A steering servo reads its position from a potentiometer, and this piece makes that potentiometer's shaft follow the output gear. The gear has a socket 5.6 mm long and 4 mm wide with fully rounded ends. The shaft is 3 mm across with two flats 2 mm apart, and enters on the same axis; its flats lie from 0.7 to 3.0 mm below the socket's roof, under a 0.3 mm chamfer at the tip. Only the potentiometer's light drag loads the joint, over 90° each way, but any looseness becomes steering error. It is pushed in by hand, 20,000 times a year.

Two loose fits would each add error, and two tight ones would need tolerances that a small moulding can't hold. So the body is loose and small ribs do the fitting. It is 0.1 mm clear of the socket's sides and of the shaft's flats. Four ribs inside and four outside each stand 0.05 mm into their neighbour, and are crushed to size as it is pushed in.

Acetal yields at the ribs without cracking and slides in easily. It is injection moulded in a simple open tool.

The piece is 4.6 mm long in a 5.6 mm socket, so a gate mark on one end does no harm. Corners of 1.4 mm radius clear the socket's rounded ends. A height of 2.5 mm from the roof grips 1.8 mm of the flats.

CAD program (build123d, mm):

```python
"""Potentiometer coupling. It keys the potentiometer's flatted shaft to the output gear; ribs on both faces of each long wall are crushed to fit. The socket's roof lies at z = COUPLING_H"""

from build123d import *

SOCKET_W = 4
COUPLING_L, COUPLING_H, COUPLING_R, COUPLING_BORE_R, COUPLING_PLAY = 4.6, 2.5, 1.4, 0.5, 0.1
CRUSH_RIB_R, CRUSH_RIB_PITCH, CRUSH = 0.25, 1.4, 0.05  # they take the play out of the feedback
POT_SHAFT_D = 3
POT_FLATS = 2

with BuildPart() as coupling:
    with BuildSketch():
        RectangleRounded(COUPLING_L, SOCKET_W - 2 * COUPLING_PLAY, COUPLING_R)
        RectangleRounded(POT_SHAFT_D + 2 * COUPLING_PLAY, POT_FLATS + 2 * COUPLING_PLAY, COUPLING_BORE_R, mode=Mode.SUBTRACT)
        for across in (POT_FLATS + 2 * (CRUSH_RIB_R - CRUSH), SOCKET_W - 2 * (CRUSH_RIB_R - CRUSH)):
            with GridLocations(CRUSH_RIB_PITCH, across, 2, 2):
                Circle(CRUSH_RIB_R)
    extrude(amount=COUPLING_H)

result = coupling.part
```
